Positions are heights along the axis from the servo motor's rear end.
- Carries the rotor and drives a clamping coupling: plain 19 h6 end, from the mounting face at 180 to 225.
- Front bearing 20 × 47 × 14, at 157 to 171, fixes the shaft both ways. Beyond it there is a room 41 across up to 173.5, then a 24 hole.
- Lip seal on 19, at 175.5 to 182.5.
- Rear bearing 17 × 40 × 12, at 64 to 76.
- Rotor core at 118 to 150: bore 22.00, keyway 6 wide and 2.8 deep. It is pressed on from the rear.
- Position sensor's hub: bore 9, flat 4.02 from the axis up to 45.5, end face at 49; one central M4 screw from the rear. The flat lines up with the core's keyway.
- Loads: 400 N across at 210, 150 N along, 10.5 N m; 3,000 rpm.
- 3,000 a year.

Everything that turns must run true and keep its angle. C45 bar is turned between centres and ground, with the seal's track hardened against wear.

- Diameters step down both ways from a 26 collar at 150 to 157. The core stops against one side of it and the front bearing against the other.
- A circlip groove at 171 holds that bearing's outer side, within the free room.
- The core's seat is 22.03, a press fit. It starts at 125, while the keyway starts at 119, so the key guides the core for 6 before the fit grips.
- Keyway and sensor flat are milled in one set-up, which keeps them in line.
- Ground shoulders have reliefs 0.3 deep. The one at the front bearing is the most highly stressed section: 196 N × 89 / 717 mm³ = 24 MPa, light for this steel.
- The rear end is tapped M4; its mouth is also the rear centre.

The part in CadQuery (millimetres):

```python
"""Shaft."""

import math
import cadquery as cq

SHAFT_END_Z = 225
LEAD_IN = 0.5
RELIEF_W, RELIEF_DEPTH = 2, 0.3  # at the shoulders of ground seats
PITCH = {3: 0.5, 4: 0.7, 6: 1, 8: 1.25}
STACK_Z, SHEETS, SHEET_T = 118, 60, 0.5
STACK_L = SHEETS * SHEET_T
STACK_MID = STACK_Z + STACK_L / 2
CORE_COLLAR = 2
CORE_L = STACK_L + CORE_COLLAR
CORE_TOP = STACK_Z + CORE_L
CORE_SEAT_D, CORE_GRIP, CORE_SEAT_Z = 22, 0.03, 125  # the key is 6 mm into its way before the seat grips
KEY_W = 6
KEY_L = 28
KEY_SINK = 3.5
SHAFT_D = 19  # h6, for a clamping coupling
COLLAR_D, SHANK_D, NECK_D, STUB_D = 26, 21.9, 15, 9
STUB_Z = (35, 49)
FLAT_X = 4
FLAT_L = 11
JOURNAL_GRIP = 0.005  # k5
CENTRE_D, CENTRE_CONE, CENTRE_DEPTH = 2.5, 5.3, 5.5  # DIN 332 A
FRONT_BEARING, FRONT_BEARING_Z = (20, 47, 14, 28.6), 157  # 6204: bore, outside, width, inner ring
REAR_BEARING, REAR_BEARING_Z = (17, 40, 12, 24.4), 64  # 6203
CIRCLIP_Z = FRONT_BEARING_Z + FRONT_BEARING[2]
CIRCLIP_GROOVE = 19
CIRCLIP_SLOT = 1.3
JOURNAL_END_Z = 174.5
SENSOR_M = 4
SENSOR_TAP = 10


def tan(angle):
    return math.tan(math.radians(angle))


def turned(*corners):
    """Half a section (radius, z), revolved about z."""
    return cq.Workplane("XZ").polyline(corners).close().revolve(360, (0, 0, 0), (0, 1, 0))


def facing_down(tool, z):
    """A tool made to cut down from z = 0, turned over to cut up from z."""
    return tool.rotate((0, 0, 0), (1, 0, 0), 180).translate((0, 0, z))


def drill_depth(m, tap):
    return tap + 3 * PITCH[m]


def tapped_hole(m, tap):
    """A blind tapped hole, down from z = 0, with the tap drill's point."""
    core, deep = (m - PITCH[m]) / 2, drill_depth(m, tap)
    return turned((0, 0), (m / 2, 0), (m / 2, -tap), (core, -tap), (core, -deep), (0, -deep - core * tan(20)))


def shaft_steps():
    """From the sensor's end up: diameter, where it starts, where it ends."""
    rear_end = REAR_BEARING_Z + REAR_BEARING[2]
    return [(STUB_D - 0.01, *STUB_Z), (NECK_D, STUB_Z[1], REAR_BEARING_Z - 1), (REAR_BEARING[0] + JOURNAL_GRIP, REAR_BEARING_Z - 1, rear_end),
            (SHANK_D, rear_end, CORE_SEAT_Z), (CORE_SEAT_D + CORE_GRIP, CORE_SEAT_Z, CORE_TOP), (COLLAR_D, CORE_TOP, FRONT_BEARING_Z),
            (FRONT_BEARING[0] + JOURNAL_GRIP, FRONT_BEARING_Z, JOURNAL_END_Z), (SHAFT_D - 0.01, JOURNAL_END_Z, SHAFT_END_Z)]


def shaft_grooves():
    """Floor diameter, from, to: a relief at each ground shoulder, and the circlip's groove."""
    stub, _, rear, _, seat, _, front, _ = shaft_steps()
    return [*[(round(d - 2 * RELIEF_DEPTH, 1), end - RELIEF_W, end) for d, _, end in (stub, rear, seat)],
            (round(front[0] - 2 * RELIEF_DEPTH, 1), front[1], front[1] + RELIEF_W), (CIRCLIP_GROOVE, CIRCLIP_Z, CIRCLIP_Z + CIRCLIP_SLOT)]


def shaft_line():
    """The shaft's outline (radius, z) without its grooves; every step is chamfered toward the nearer end."""
    line = []
    for d, z0, z1 in shaft_steps():
        edge = 0.3 if d in (SHANK_D, NECK_D) else LEAD_IN
        if z0 == CORE_SEAT_Z:  # the shank leads the core, and rises to its seat in a cone
            line += [(d / 2, z0 + edge)]
        else:
            line += [(d / 2 - edge, z0), (d / 2, z0 + edge)] if z0 <= CORE_TOP else [(d / 2, z0)]
        line += [(d / 2, z1 - edge), (d / 2 - edge, z1)] if z1 > CORE_TOP else [(d / 2, z1)]
    return line


shaft = turned((0, STUB_Z[0]), *shaft_line(), (0, SHAFT_END_Z))
for d, z0, z1 in shaft_grooves():
    shaft = shaft.cut(cq.Workplane("XY", origin=(0, 0, z0)).circle(COLLAR_D).circle(d / 2).extrude(z1 - z0))

# centres for turning and grinding
cone = CENTRE_CONE / 2 / tan(30)
centre = turned((0, 0), (CENTRE_CONE / 2, 0), (0, -cone))
shaft = shaft.cut(centre.translate((0, 0, SHAFT_END_Z))).cut(facing_down(centre, STUB_Z[0]))
shaft = shaft.cut(cq.Workplane("XY", origin=(0, 0, SHAFT_END_Z)).circle(CENTRE_D / 2).extrude(-CENTRE_DEPTH))
shaft = shaft.cut(facing_down(tapped_hole(SENSOR_M, SENSOR_TAP), STUB_Z[0]))

# the core's key
shaft = shaft.cut(
    cq.Workplane("YZ", origin=(CORE_SEAT_D / 2 - KEY_SINK, 0, STACK_MID))
    .slot2D(KEY_L, KEY_W, 90)
    .extrude(KEY_W)
)

# the encoder's flat
shaft = shaft.cut(
    cq.Workplane("XY", origin=(FLAT_X, 0, STUB_Z[0]))
    .box(STUB_D, STUB_D, FLAT_L, centered=(False, True, False))
)

result = shaft
```
